The turret turns on axis 1 and carries the shoulder of a 60 kg robot arm. Datum: axis 1 at the lower reducer's upper flange face; x forward, z up, mm.

- Lower reducer: body 320, flange 370, 16 M12 on 346. Its centre gear, 306 across, reaches z 49; a 100 mm cable tube reaches z 87 (seal 120 x 12).
- Motor 1, shaft down: x −192, seat z 87, pilot 130, four M10 on 190; pinion 90 across.
- Shoulder axis: x 400, z 429. Reducer flange seats: y 225 (body 250, flange 295, 12 M12 on 272) and y −220 (body 200, flange 240, 12 M10 on 220).
- Between them, the arm's foot and its rods swing within 167 of the axis.
- Thirteen leads continue to the arm and three motors.

Emergency tilt 17.6 kN m; shoulder torques 8.5 and 3.7 kN m. Greased gears, IP65. Twenty a year.

Three reducers and a gear room must keep their places to each other under heavy tilt, so I make one hollow casting and bore it from four sides. Ductile iron in sand suits 20 a year, and cores form the rooms.

The shoulder stands between two cheeks. Each is a hollow box with walls of 13 to 15 mm, and a 16 mm bulkhead and the front wall join them into one frame. The table between them lies 170 mm below the shoulder axis, 3 mm clear of that swing. The two reducer seats are bored in line.

Below, the gear room is 314 mm across, 4 mm clear of the centre gear all round. The pinion's room takes the place of the rear reducer screw, so 15 hold, and their centre lies 12 mm forward of the axis. A forward tilt pulls hardest on the two beside the gap, 171 mm behind that centre: at 17.6 kN m each sees 17,600 x 0.171 / (6.93 x 0.173²) = 14.5 kN.

The leads leave by a hatch of 170 x 175 mm in the table and by a 52 mm port on each side.

CAD program (build123d, mm):

```python
"""Turret. The datum, the lower reducer's upper flange face, lies at z = 321 here."""

import math
from collections import namedtuple
from functools import cache
from build123d import *

def circle_of(across, count, start=0, centre=(0, 0)):
    turns = [math.radians(start + 360 * k / count) for k in range(count)]
    return [(centre[0] + across / 2 * math.cos(t), centre[1] + across / 2 * math.sin(t)) for t in turns]


def grid(us, vs):
    return [(u, v) for u in us for v in vs]


def both(value, centre=0):
    return centre - value, centre + value


SHOULDER_Z = 750
SHOULDER_X = 400
Thread = namedtuple("Thread", "pitch clear sink head key")
SCREW = {3: Thread(0.5, 3.4, 6.5, 5.5, 2.5), 4: Thread(0.7, 4.5, 8, 7, 3), 5: Thread(0.8, 5.5, 10, 8.5, 4), 6: Thread(1, 6.6, 11, 10, 5),
         8: Thread(1.25, 9, 14, 13, 6), 10: Thread(1.5, 11, 18, 16, 8), 12: Thread(1.75, 13.5, 20, 18, 10), 16: Thread(2, 17.5, 26, 24, 14),
         20: Thread(2.5, 22, 33, 30, 17)}
EDGE = 0.3
GAUGE = (4, 6)  # each joint has a pair of these reamed holes, which the mastering gauge spans when it stands at zero
Motor = namedtuple("Motor", "square length flange pilot circle screw shaft reach key kw torque kg")
LARGE = Motor(160, 285, 18, 130, 190, 10, 32, 58, (10, 3, 3.3), 5, 21, 26)
MOTOR_PILOT = 3.5
Reducer = namedtuple("Reducer", "length carrier body flange low high case_bolts out_bolts bore shaft ratio rated tilt kg")
REDUCER_1 = Reducer(100, 250, 320, 370, 52, 79, (346, 16, 12), (195, 9, 16), 108, 130, 34.86, 1960, 8820, 56)
REDUCER_2 = Reducer(131, 210, 250, 295, 90, 120, (272, 12, 12), (160, 9, 16), 0, 50, 185, 3720, 7050, 44)
REDUCER_3 = Reducer(104, 168, 200, 240, 70, 95, (220, 12, 10), (124, 9, 12), 0, 40, 156, 1600, 4000, 22)
TRUNK_HEIGHT = 31
BASE_SEAT = 242
TUBE_D = 100
TURRET_FOOT, TURRET_FOOT_D, TURRET_DECK, TURRET_FLOOR, TURRET_GAP = BASE_SEAT + REDUCER_1.high, 380, 378, 394, 580
TURRET_CHIN = [(345, -140, 160, -140, 145, 120), (395, -108, 275, -186, 203, 105), (455, -90, 408, -211, 241, 50)]
TURRET_ROWS = [TURRET_CHIN[-1], (570, -45, 436, -215, 245, 26), (655, 40, 478, -215, 245, 14), (750, 170, 500, -215, 245, 12), (830, 270, 500, -215, 245, 12)]
TURRET_WALL, TURRET_TOP = 13, TURRET_GAP - 20  # the underside of the table between the cheeks
TURRET_ROOM_ROWS = [(TURRET_FLOOR, -92, 240, -168, 185, 95), (466, -75, 392, -197, 227, 40), (TURRET_TOP, -35, 416, -199, 229, 18)]
CHEEK_LEFT, CHEEK_RIGHT, BULKHEAD, BULKHEAD_HOLE = -163, 185, (286, 302), 50
CHEEK_ROOM = [(0, TURRET_TOP - 30), (SHOULDER_X, TURRET_TOP - 30), (SHOULDER_X, 620), (300, 800), (265, 800), (185, 742), (52, 645), (0, 590)]
HATCH, TURRET_TIE = ((-20, 150), (-60, 115)), 525  # the harness leaves the turret here
PORT, PORT_D, PORT_Y = (150, 510), 52, (-219, 249)  # and here for the turret's own motors
RING_2, RING_3 = (345, 181, 255), (275, -160, -245)  # across, inner face, outer face
OUTPUT_2 = 135
OUTPUT_3 = -150
GEAR_1 = (3, 100, 28)  # module, teeth of the centre gear and of the pinion
MOTOR_1_X, MOTOR_1_Z, SHELF = -GEAR_1[0] * (GEAR_1[1] + GEAR_1[2]) / 2, 408, 176
LIP_SEAL = (100, 120, 12)
Stop = namedtuple("Stop", "radius y span")
STOP_2 = Stop(148, 138, (-60, 125))
STOP_WIDE = 40
TURRET_LUG, TURRET_PLATE, TURRET_PLATE_AT = (222, 40), (30, 100), (385, 248, 505)  # the lug: reach, wide
LUG_FOOT = TURRET_FOOT - 30  # the lug hangs beside the reducer's flange, so that a stop block on the base, which it meets to limit axis 1, passes under motor 1's gear room
LIFT_LUG = (385, 935, 36)
SIDE_RIBS, SIDE_RIB, SIDE_RIB_Y, SIDE_RIB_Z = (10, 85), 14, (-220, 250), (385, 475)  # two on each side, joined by a ledge at their feet
TURRET_MOUNTS = [(20, 490), (230, 490), (330, 530)]  # it is screwed down by these for machining
DRAIN_FLAT, TURRET_DRAINS = 12, {367: grid((160,), both(130)), 375: grid((190,), both(130)), 396: [(270, 0)]}  # each is drilled from a flat that is cast into the chin at this height
UP, DOWN = (Align.CENTER, Align.CENTER, Align.MIN), (Align.CENTER, Align.CENTER, Align.MAX)
CUT = Mode.SUBTRACT


def spots(way, level, points=((0, 0),)):
    """Places on the face that looks along way, such as "-Y", with their z out of it; points are the other two coordinates."""
    k = "XYZ".index(way[1])
    normal = [(1 if way[0] == "+" else -1) * (i == k) for i in range(3)]
    return [Plane((*p[:k], level, *p[k:]), (0, 1, 0) if k == 0 else (1, 0, 0), normal).location for p in points]


def spot(way, level, point=(0, 0)):
    return spots(way, level, [point])[0]


def within(frame, places):
    return [frame * at for at in places]


def raised(places, by):
    return [at * Pos(0, 0, by) for at in places]


def side(y):
    """The sketch plane (x, z) at y; it extrudes toward -y."""
    return Plane.XZ.offset(-y)


def boss(places, d, height, taper=0):
    with Locations(*places):
        if taper:
            Cone(d / 2, d / 2 - height * math.tan(math.radians(taper)), height, align=UP)
        else:
            Cylinder(d / 2, height, align=UP)


def block(xs, ys, zs, mode=Mode.ADD):
    with Locations((sum(xs) / 2, sum(ys) / 2, sum(zs) / 2)):
        Box(abs(xs[1] - xs[0]), abs(ys[1] - ys[0]), abs(zs[1] - zs[0]), mode=mode)


def drill(places, d, depth):
    with Locations(*places):
        Cylinder(d / 2, depth, align=DOWN, mode=CUT)


def tap(places, d, depth):
    """A blind thread, with its core hole two pitches deeper."""
    pitch = SCREW[d].pitch
    core = round(d - pitch - 0.01, 1)
    with Locations(*places):
        add(turned([(0, 0), (d, 0), (d, -depth), (core, -depth), (core, -depth - 2 * pitch), (0, -depth - 2 * pitch - 0.3 * core)]), mode=CUT)


def dowel_hole(places, d, depth):
    """Blind and reamed; it ends in its drill's point."""
    pilot = d - (0.2 if d <= 13 else 0.5)
    with Locations(*places):
        add(turned([(0, 0), (d, 0), (d, -depth - 0.5), (pilot, -depth - 0.5), (0, -depth - 0.5 - 0.3 * pilot)]), mode=CUT)


def grease_port(places, depth):
    """M6 for a nipple, on a passage of its core size."""
    with Locations(*places):
        add(turned([(0, 0), (6, 0), (6, -8), (5, -8), (5, -depth), (0, -depth)]), mode=CUT)


def seat(places, d, depth, lead=0.8):
    """A bore with a lead-in."""
    with Locations(*places):
        add(turned([(0, 0), (d + 2 * lead, 0), (d, -lead), (d, -depth), (0, -depth)]), mode=CUT)


def half_section(points):
    """Points (diameter, z), or (diameter, z, chamfer), as a closed outline of (radius, z)."""
    plain, out = [Vector(p[0] / 2, p[1]) for p in points], []
    for k, p in enumerate(points):
        near = (plain[k - 1], plain[(k + 1) % len(plain)])
        out += [plain[k] + (q - plain[k]).normalized() * p[2] for q in near] if len(p) > 2 else [plain[k]]
    return [(v.X, v.Y) for v in out]


def turned(points):
    with BuildPart() as piece:
        with BuildSketch(Plane.XZ):
            Polygon(*half_section(points), align=None)
        revolve(axis=Axis.Z)
    return piece.part


def ring(bore, outside, low, high):
    return turned([(bore, low), (outside, low), (outside, high), (bore, high)])


def gently(rows, count):
    """Rows at even steps on curves through the given ones, which never overshoot them."""
    steps = [b[0] - a[0] for a, b in zip(rows, rows[1:])]
    rates = [[(v - u) / h for u, v in zip(a, b)] for a, b, h in zip(rows, rows[1:], steps)]
    slopes = [rates[0], *([2 * p * q / (p + q) if p * q > 0 else 0 for p, q in zip(a, b)] for a, b in zip(rates, rates[1:])), rates[-1]]
    out = []
    for i in range(count):
        s, k = i * sum(steps) / (count - 1), 0
        while k < len(steps) - 1 and s > steps[k]:
            s, k = s - steps[k], k + 1
        t, h = s / steps[k], steps[k]
        out.append([(1 + 2 * t) * (1 - t) ** 2 * a + t * (1 - t) ** 2 * h * p + t * t * (3 - 2 * t) * b + t * t * (t - 1) * h * q
                    for a, b, p, q in zip(rows[k], rows[k + 1], slopes[k], slopes[k + 1])])
    return out


def outline(corners):
    """A sketch through corners (u, v) or (u, v, radius)."""
    with BuildSketch() as sketch:
        Polygon(*[c[:2] for c in corners], align=None)
        for c in corners:
            if len(c) > 2:
                fillet(sketch.vertices().sort_by_distance((c[0], c[1], 0))[0], c[2])
    return sketch.sketch


def lofted(section, rows, count=0, plane=Plane.XY):
    """A body through rows, each its place along the plane's normal and then the sizes of its section: smooth through count sections, or creased at each row."""
    with BuildPart() as body:
        loft([plane.offset(r[0]) * outline(section(*r[1:])) for r in (gently(rows, count) if count else rows)], ruled=not count)
    return body.part


def motor_bolts(size):
    return circle_of(size.circle, 4, 45)


def case_bolts(size):
    return circle_of(*size.case_bolts[:2], 0 if size is REDUCER_1 else 180 / size.case_bolts[1])


def stop_seats(size):
    return [spot(way, s * STOP_WIDE / 2, (size.y, -size.radius)) for way, s in (("+X", 1), ("-X", -1))]


def turret_section(back, front, left, right, radius):
    return [(front, left, radius), (front, right, radius), (back, right, radius), (back, left, radius)]


SHOULDER = (SHOULDER_X, SHOULDER_Z)
JOINT_2, JOINT_3 = spot("+Y", OUTPUT_2, SHOULDER), spot("-Y", OUTPUT_3, SHOULDER)
TURRET_BOLTS = [p for p in case_bolts(REDUCER_1) if math.dist(p, (MOTOR_1_X, 0)) > 40]
TURRET_GREASE = spots("+Z", MOTOR_1_Z, grid((-112,), (100, -100)))
DRAINS = [at for z, points in TURRET_DRAINS.items() for at in spots("+Z", z, points)]
PORTS = [spot("-Y", PORT_Y[0], PORT), spot("+Y", PORT_Y[1], PORT)]
TURRET_PLATE_SEAT, TURRET_TIE_SEAT = spot("+Y", TURRET_PLATE_AT[1], TURRET_PLATE_AT[::2]), spot("+X", -TRUNK_HEIGHT, (0, TURRET_TIE))


@cache
def turret_outside():
    with BuildPart() as cheeks:
        add(lofted(turret_section, TURRET_ROWS, 7))
        with BuildSketch(Plane.YZ):
            with Locations(((CHEEK_LEFT + CHEEK_RIGHT) / 2, TURRET_GAP + 300)):
                RectangleRounded(CHEEK_RIGHT - CHEEK_LEFT, 600, 40)
        extrude(amount=700, both=True, mode=CUT)
        for (d, inner, outer), joint, output in ((RING_2, JOINT_2, OUTPUT_2), (RING_3, JOINT_3, OUTPUT_3)):
            low, high = abs(inner - output), abs(outer - output)
            add(joint * turned([(0, low), (d, low, 5), (d - 4, high, 5), (0, high)]))
        boss(raised(PORTS, -14), PORT_D + 20, 14)
        block(both(STOP_WIDE / 2, SHOULDER_X), (STOP_2.y - 18, CHEEK_RIGHT), (TURRET_TOP, SHOULDER_Z - STOP_2.radius + 17))
        with BuildSketch(Plane(TURRET_PLATE_SEAT)):
            RectangleRounded(TURRET_PLATE[0] + 6, TURRET_PLATE[1] + 6, 5)
        extrude(amount=-14)
        with BuildSketch(side(RING_2[2] - 12)):
            with Locations(LIFT_LUG[:2]):
                Circle(LIFT_LUG[2] / 2)
                Rectangle(LIFT_LUG[2], 30, align=(Align.CENTER, Align.MAX))
        extrude(amount=16)
    with BuildPart() as body:
        add(turned([(0, TURRET_FOOT), (TURRET_FOOT_D, TURRET_FOOT), (TURRET_FOOT_D, TURRET_FOOT + 34, 5), (340, TURRET_DECK + 10, 6), (0, TURRET_DECK + 12)]))
        with Locations((MOTOR_1_X, 0, TURRET_FOOT)):
            Cone(62, 68, MOTOR_1_Z - TURRET_FOOT, align=UP)
        with BuildPart() as shelf:
            with BuildSketch(Plane.XY.offset(MOTOR_1_Z)):
                with Locations((MOTOR_1_X, 0)):
                    RectangleRounded(SHELF, SHELF, 22)
            extrude(amount=-26)
            chamfer(shelf.edges().group_by(Axis.Z)[-1], EDGE)
        boss(raised(TURRET_GREASE, -30), 28, 30)
        block((0, TURRET_LUG[0]), both(TURRET_LUG[1] / 2), (TURRET_FOOT, TURRET_FOOT + 30))
        block((TURRET_FOOT_D / 2 + 2, TURRET_LUG[0]), both(TURRET_LUG[1] / 2), (LUG_FOOT, TURRET_FOOT))
        add(lofted(turret_section, TURRET_CHIN))
        with Locations(*DRAINS):
            Cone(DRAIN_FLAT / 2 + 2, DRAIN_FLAT / 2, 12, align=DOWN, mode=CUT)
        for x in SIDE_RIBS:
            block(both(SIDE_RIB / 2, x), SIDE_RIB_Y, SIDE_RIB_Z)
        block(SIDE_RIBS, SIDE_RIB_Y, (SIDE_RIB_Z[0], SIDE_RIB_Z[0] + SIDE_RIB))
        add(cheeks.part)
    return body.part


@cache
def turret_rooms():
    """The gear room under the deck, the hollow above it, and those of the cheeks."""
    with BuildPart() as cheeks:
        for inner, outer, (d, *_) in ((CHEEK_LEFT, TURRET_ROWS[-1][3], RING_3), (CHEEK_RIGHT, TURRET_ROWS[-1][4], RING_2)):
            low, high = sorted((inner, outer))
            with BuildSketch(side(high - TURRET_WALL - 2)):
                Polygon(*CHEEK_ROOM, align=None)
                with Locations(SHOULDER):
                    Circle(d / 2 + 4, mode=CUT)
            extrude(amount=high - low - 2 * TURRET_WALL - 2)
    with BuildPart() as rooms:
        add(lofted(turret_section, TURRET_ROOM_ROWS))
        add(cheeks.part)
        block(BULKHEAD, both(300), (TURRET_FLOOR, SHOULDER_Z - 60), CUT)
        boss(spots("+X", BULKHEAD[0], grid(both(90), (490,))), BULKHEAD_HOLE, BULKHEAD[1] - BULKHEAD[0])
        drill([TURRET_TIE_SEAT], 18, 40)
        with BuildSketch(Plane.XY.offset(TURRET_TOP - 5)):
            with Locations((sum(HATCH[0]) / 2, sum(HATCH[1]) / 2)):
                RectangleRounded(HATCH[0][1] - HATCH[0][0], HATCH[1][1] - HATCH[1][0], 30)
        extrude(amount=25)
        add(ring(0, REDUCER_1.body - 6, TURRET_FOOT, TURRET_DECK))
        add(ring(0, TUBE_D + 8, TURRET_DECK - 1, TURRET_FLOOR + 20))
        boss([Pos(MOTOR_1_X, 0, TURRET_FOOT + 19)], 104, MOTOR_1_Z - TURRET_FOOT - 19)
        boss(raised(PORTS, -30), PORT_D, 30)
    return rooms.part


with BuildPart() as turret:
    add(turret_outside())
    add(turret_rooms(), mode=CUT)
    seat(spots("-Z", TURRET_FOOT), REDUCER_1.body, 12)
    drill(spots("-Z", TURRET_DECK), LIP_SEAL[1], LIP_SEAL[2])
    tap(spots("-Z", TURRET_FOOT, TURRET_BOLTS), 12, 22)
    seat([Pos(MOTOR_1_X, 0, MOTOR_1_Z)], LARGE.pilot, MOTOR_PILOT + 1)
    tap(within(Pos(MOTOR_1_X, 0, 0), spots("+Z", MOTOR_1_Z, motor_bolts(LARGE))), 10, 18)
    grease_port(TURRET_GREASE, MOTOR_1_Z - TURRET_DECK + 4)
    for size, joint in ((REDUCER_2, JOINT_2), (REDUCER_3, JOINT_3)):
        seat([joint * Pos(0, 0, size.low)], size.body, size.low - 8)
        drill([joint * Pos(0, 0, size.high)], size.flange + 1, size.high - size.low)
        tap(within(joint, spots("+Z", size.low, case_bolts(size))), size.case_bolts[2], 22)
    drill([Pos(SHOULDER_X, 0, SHOULDER_Z) * stop_seats(STOP_2)[0]], 8, STOP_WIDE)
    drill([TURRET_TIE_SEAT], 8, 50)
    dowel_hole([spot("-Z", LUG_FOOT, (TURRET_LUG[0] - 10, 0)), spot("+X", SHOULDER_X + RING_2[0] / 2, (RING_2[1] + 20, SHOULDER_Z))], *GAUGE)
    drill(spots("+Y", RING_2[2], [LIFT_LUG[:2]]), 16, 40)
    drill(spots("+Y", RING_2[2], TURRET_MOUNTS), 8, RING_2[2] - RING_3[2])
    drill(raised(DRAINS, 40), 8, 40)

result = turret.part
```
